- Sits under the hub of a lift-off centrifuge rotor. It centres the rotor on the shaft's drive head and gives two pawls a face to hold it down by.
- Datum: rotor axis; z 0 at the large end of the seating cone.
- Drive head: cone 36 mm at z 0, 35° to the axis; above it a guiding land of 27.95 mm.
- Hub: flat face at z 19 with a 38 mm pocket, 19 mm deep, its mouth chamfered 0.8 mm; M4 threads at radius 23.5, every 90°, for M4 × 16 screws from below (head 7 × 4 mm).
- Pawls: pivots at radius 10; tips 15.9 mm from the pivots bear down at radius 16.5, z 25.9. Free, they reach radius 17.5, and the sleeve must fold them as it descends.
- A 150 N pull must not fold them. Dry friction is 0.3.
- They must still catch with 0.5 mm of grit on the cone.
- Steam at 121 °C; 3,000 a year.

Everything that matters here is round and has to run true, so it is turned from 420 bar, hardened, and ground on cone, bore, ramp and spigot.

The 36 mm mouth is wider than the free pawls, so the cone gathers them in. The 28 mm bore slides over the land with 0.05 mm of play.

The upper end is the locking ramp. It rises outward at 20°, but the pawls cross it aslant and climb only 12°, under the friction angle of 16.7°. Grit lifts the sleeve by 0.5 / sin 35° = 0.87 mm. Inside radius 16 the ramp therefore drops at 25°, which keeps 0.5 mm of overlap; the climb there is 16°, a thin margin.

The spigot is 38.04 mm, a press fit in the pocket. Four counterbores, 9 mm deep, sink the screw heads into the 58 mm flange. Their corners have R0.5 against cracks in hardening.

The part in build123d (millimetres):

```python
"""Sleeve."""

from math import radians, tan
from build123d import *

BALANCE_R = 150
POCKET_D = 38
SCREW_CLEAR = 4.5
HANDLE_SCREW_R = 16.5
SLEEVE_SCREW_R = 23.5
FLANGE_D, FLANGE_H, BORE_D = 58, 19, 28
SPIGOT_PRESS = 0.04  # still tight when the hub has grown at top speed
CONE_D, CONE_ANGLE = 36, 35
RAMP_Z, RAMP_ANGLE = 25, 20  # a pawl crosses it aslant and so climbs 12 degrees, under the friction angle of 16.7
KNEE_R, ENTRY_ANGLE = 16, 25  # the ramp's inner part is steeper (a climb of 16), so the pawls catch with 0.5 of dirt on the cone
COUNTERBORE_D, COUNTERBORE_DEPTH, SPIGOT_ROOT_R = 8, 9, 0.6
QUENCH_R = 0.5  # in the milled corners of hardened pieces
CHAMFER = 0.5
CONE_H = (CONE_D - BORE_D) / 2 / tan(radians(CONE_ANGLE))
HANDLE_SCREW_HOLES, SLEEVE_SCREW_HOLES, BALANCE_HOLES = (
    PolarLocations(r, 4, 45).locations for r in (HANDLE_SCREW_R, SLEEVE_SCREW_R, BALANCE_R))


def ramp_z(r):
    """Height of the self-locking ramp at radius r."""
    knee = RAMP_Z + (KNEE_R - BORE_D / 2) * tan(radians(RAMP_ANGLE))
    return knee + (r - KNEE_R) * tan(radians(RAMP_ANGLE if r > KNEE_R else ENTRY_ANGLE))


spigot = (POCKET_D + SPIGOT_PRESS) / 2
with BuildPart() as sleeve:
    with BuildSketch(Plane.XZ) as section:
        Polygon((CONE_D / 2, 0), (FLANGE_D / 2, 0), (FLANGE_D / 2, FLANGE_H), (spigot, FLANGE_H),
                (spigot, ramp_z(spigot) - 1), (spigot - CHAMFER, ramp_z(spigot - CHAMFER)),
                (KNEE_R, ramp_z(KNEE_R)), (BORE_D / 2, ramp_z(BORE_D / 2)), (BORE_D / 2, CONE_H), align=None)
        chamfer(section.vertices().group_by(Axis.X)[-1], CHAMFER)
        fillet(section.vertices().sort_by_distance((spigot, FLANGE_H))[0], SPIGOT_ROOT_R)
    revolve()
    with Locations(Rot(180, 0, 0)), Locations(SLEEVE_SCREW_HOLES):
        CounterBoreHole(SCREW_CLEAR / 2, COUNTERBORE_D / 2, COUNTERBORE_DEPTH)
    seats = sleeve.faces().filter_by_position(Axis.Z, COUNTERBORE_DEPTH - 0.1, COUNTERBORE_DEPTH + 0.1).filter_by(Plane.XY)
    fillet([seat.outer_wire().edge() for seat in seats], QUENCH_R)

result = sleeve.part
```
